Under the head of a terminal screw, this part carries the clamping force past a moving cage to a metal plate, and seats a busbar fork. Heights run up from the plate, positions from the screw's axis.

- Plate: 7.5 mm across the wire, 12.4 mm along it.
- Cage: 12.3 mm across, 8 mm along, rising to 12.8 mm.
- Screw: M5 x 14. It must bear by its head, never its tip.
- Fork: 12 x 2 mm, entering at 14.6 mm height; it feeds surges of 50 kA (8/20) through the part.
- Force: 2.5 kN, or 3.5 kN at low friction. The turning head mustn't twist the part.
- Housing: up to 4.1 mm high, a way 8.7 mm wide along the wire; above that, walls at least 7.4 mm to either side. Live neighbours sit at 18 mm pitch.
- 600,000 a year, at -40 to +70 °C.

Plastic under the screw's head would creep, so the force goes down through metal. The part is a bridge of 1.5 mm brass with a leg at each end of the cage. Hard C260 conducts the fork's current. Its feet bear 3,500 N on 7.5 x 1.5 mm each, about 156 MPa; bending beside the hole is still to be tested. It is tinned for contact.

At 14.6 mm high, it meets the fork's level and holds the 14 mm screw's tip 0.6 mm off the plate. The legs clear the cage by 0.5 mm each, and the roof by 0.3 mm. But the raised cage's square end edges pass the inner bends by only 0.06 mm, and the screw has 0.15 mm of play to each side in its hole, so they can touch. The cage's upper end edges need a 0.3 mm chamfer.

The top is 13 mm wide to seat the 12 mm fork. That leaves 18 - 13 = 5.0 mm to the next one in a straight line, so the housing needs a barrier between them. The feet narrow to 8.2 mm, and the way keeps them from turning.

The part is stamped and bent across the grain, because hard brass might crack at a 1.2 mm inner radius. The 5.3 mm hole ends 0.65 mm from the bends, so it's drilled afterwards.

The part in build123d (millimetres):

```python
"""Terminal saddle. Carries the head's force, and the current of a comb fork under it, down onto the pressure plate at both ends of the cage."""

from build123d import *

PLAY = 0.2
SILL = 10.4
ENTRY = (8.3, 8.3)
WAY = 8.4
POCKET_TOP = 26
BAR_T = 1.2
TONGUE_Z = SILL + ENTRY[1]  # level with the entry's roof
TONGUE_TOP = TONGUE_Z + BAR_T
BACKING_T = 2
SCREW_L = 14
SADDLE_Z, TIP_GAP = TONGUE_TOP + BACKING_T, 0.6  # even the longest screw bears by its head, and its tip stays off the pressure plate
HEAD_Z = SADDLE_Z + TIP_GAP + SCREW_L
SADDLE_T, SADDLE_R, SADDLE_W, SADDLE_SPAN, SADDLE_HOLE, SADDLE_H = 1.5, 1.2, 13, 10.5, 5.3, HEAD_Z - SADDLE_Z
SADDLE_FOOT = (WAY - PLAY, POCKET_TOP + PLAY - SADDLE_Z)
SADDLE_PATH = [(-SADDLE_SPAN / 2, 0), (-SADDLE_SPAN / 2, SADDLE_H - SADDLE_T / 2),
               (SADDLE_SPAN / 2, SADDLE_H - SADDLE_T / 2), (SADDLE_SPAN / 2, 0)]


def span(u0, u1, v0, v1, mode=Mode.ADD):
    """A rectangle in the current sketch, from edge to edge."""
    with Locations(((u0 + u1) / 2, (v0 + v1) / 2)):
        Rectangle(abs(u1 - u0), abs(v1 - v0), mode=mode)


def bent(path, thickness, radius, width, plane):
    """A strip along its centre line, with that inner radius at each bend."""
    with BuildPart() as strip:
        with BuildSketch(plane):
            with BuildLine():
                FilletPolyline(*path, radius=radius + thickness / 2)
            trace(line_width=thickness)
        extrude(amount=width / 2, both=True)
    return strip.part


with BuildPart() as saddle:
    add(bent(SADDLE_PATH, SADDLE_T, SADDLE_R, SADDLE_W, Plane.YZ))
    with BuildSketch(Plane.XZ):  # its feet are keyed in the wire way, and its shoulders stand over the pocket
        span(SADDLE_FOOT[0] / 2, SADDLE_W, 0, SADDLE_FOOT[1])
        mirror(about=Plane.YZ)
    extrude(amount=SADDLE_SPAN, both=True, mode=Mode.SUBTRACT)
    Hole(SADDLE_HOLE / 2)

result = saddle.part
```
